- Right-handed propeller for a stern thruster on an underwater survey vehicle; ten a year.
- Drive: 15 N·m at 1700 rpm, 30 N·m at peak. Water meets it at up to 3.8 m/s along the shaft. It also has to push in reverse.
- Datum: the hub's front face, 3 mm behind an aluminium pod that ends 54 mm across.
- The shaft is 15.96 mm in diameter, behind a 20 mm shoulder at the datum on which the hub seats. A drive pin, 5 mm thick and 32 mm long, crosses it 6 mm behind the datum.
- An M16 cap nut clamps the hub 42 mm behind the datum. Shaft, pin and nut are of stainless steel.
- The hull comes within 129 mm of the shaft's axis in the plane of the blades.
- Sea water to 6000 m.

Twisted blades are slow to mill from solid, and ten a year do not repay a die. Investment casting gives the shape directly, leaving only the bore to drill and ream to 16 mm. In a sharp corner between blade and hub a casting can tear as it cools and a blade can crack under load, so a 3 mm fillet runs round each root. A356 is aluminium like the pod, so no bronze stands beside it to corrode it. The stainless shaft, pin and nut do attack the casting where they touch it in sea water, so it is painted, and its bore, its slot and the seats of shoulder and nut are packed with waterproof grease at each fitting. Tightening the nut scrapes the paint under it, and beside bare steel the aluminium would pit there, so the nut and the hub's aft end must then be wiped clean and painted over.

The pitch is 200 mm. At 1700 rpm the screw would advance 0.2 × 28.3 = 5.7 m/s, while the water comes at up to 3.8 m/s. That is a slip of one third, which leaves the blades an angle to push with. The five blades reach 112 mm, 17 mm short of the hull. Their sections are ellipses, the same from both edges, so they work alike in reverse. They thin from 9 mm at the fillet to 3 at the tip.

The pin lies in a cast slot across the hub's front, 5.3 mm wide and 9 deep. At peak torque it presses with 30 / (2 × 0.012) = 1250 N a side, or 31 MPa on the slot. The 50 mm hub carries on the pod's taper.

The part in CadQuery (millimetres):

```python
"""Right propeller. z points forward along the shaft; the hub's front face, the datum, is at z = -199."""

import math
import cadquery as cq

HUB_FORE, HUB_AFT, HUB_R, HUB_BORE, DRIVE_PIN, DRIVE_PIN_Z = -199, -241, 25, 16, 5, -205
PROPELLER = dict(blades=5, pitch=200,                  # sections: radius, chord, thickness
                 sections=[(18, 32, 10), (40, 46, 8), (60, 64, 6.5), (80, 74, 5.5), (95, 66, 4.5), (105, 46, 3.5), (111, 20, 3)])

HUB_Z, PIN_LENGTH = (HUB_FORE + HUB_AFT) / 2, 32
ROOT_FILLET = 3                                # where a blade meets the hub, against tears and cracks


def blade_plane(screw, radius):
    """x along the chord at that radius."""
    slope = math.atan2(screw["pitch"], 2 * math.pi * radius)
    return cq.Plane(origin=(radius, 0, HUB_Z), xDir=(0, math.cos(slope), math.sin(slope)), normal=(1, 0, 0))


def lofted_blade(screw):
    sections = []
    for radius, chord, thickness in screw["sections"]:
        plane = blade_plane(screw, radius)
        halves = [
            cq.Edge.makeEllipse(chord / 2, thickness / 2, pnt=plane.origin, dir=plane.zDir, xdir=plane.xDir,
                                angle1=start, angle2=start + 180)
            for start in (90, -90)
        ]
        sections.append(cq.Wire.assembleEdges(halves))
    return cq.Workplane(obj=cq.Solid.makeLoft(sections))


def propeller_casting(screw):
    blade = lofted_blade(screw)
    wheel = cq.Workplane("XY", origin=(0, 0, HUB_AFT)).circle(HUB_R).extrude(HUB_FORE - HUB_AFT)
    for i in range(screw["blades"]):
        wheel = wheel.union(blade.rotate((0, 0, 0), (0, 0, 1), (i + 0.5) * 360 / screw["blades"]))
    wheel = wheel.faces("%CYLINDER").edges("%BSPLINE").fillet(ROOT_FILLET)
    slot = cq.Workplane("XY", origin=(0, 0, HUB_FORE)).box(
        PIN_LENGTH + 2, DRIVE_PIN + 0.3, 2 * (HUB_FORE - DRIVE_PIN_Z) + DRIVE_PIN + 1)
    return wheel.cut(slot)


blank = propeller_casting(PROPELLER)
bore = cq.Workplane("XY", origin=(0, 0, HUB_AFT - 1)).circle(HUB_BORE / 2).extrude(HUB_FORE - HUB_AFT + 2)

result = blank.cut(bore)
```
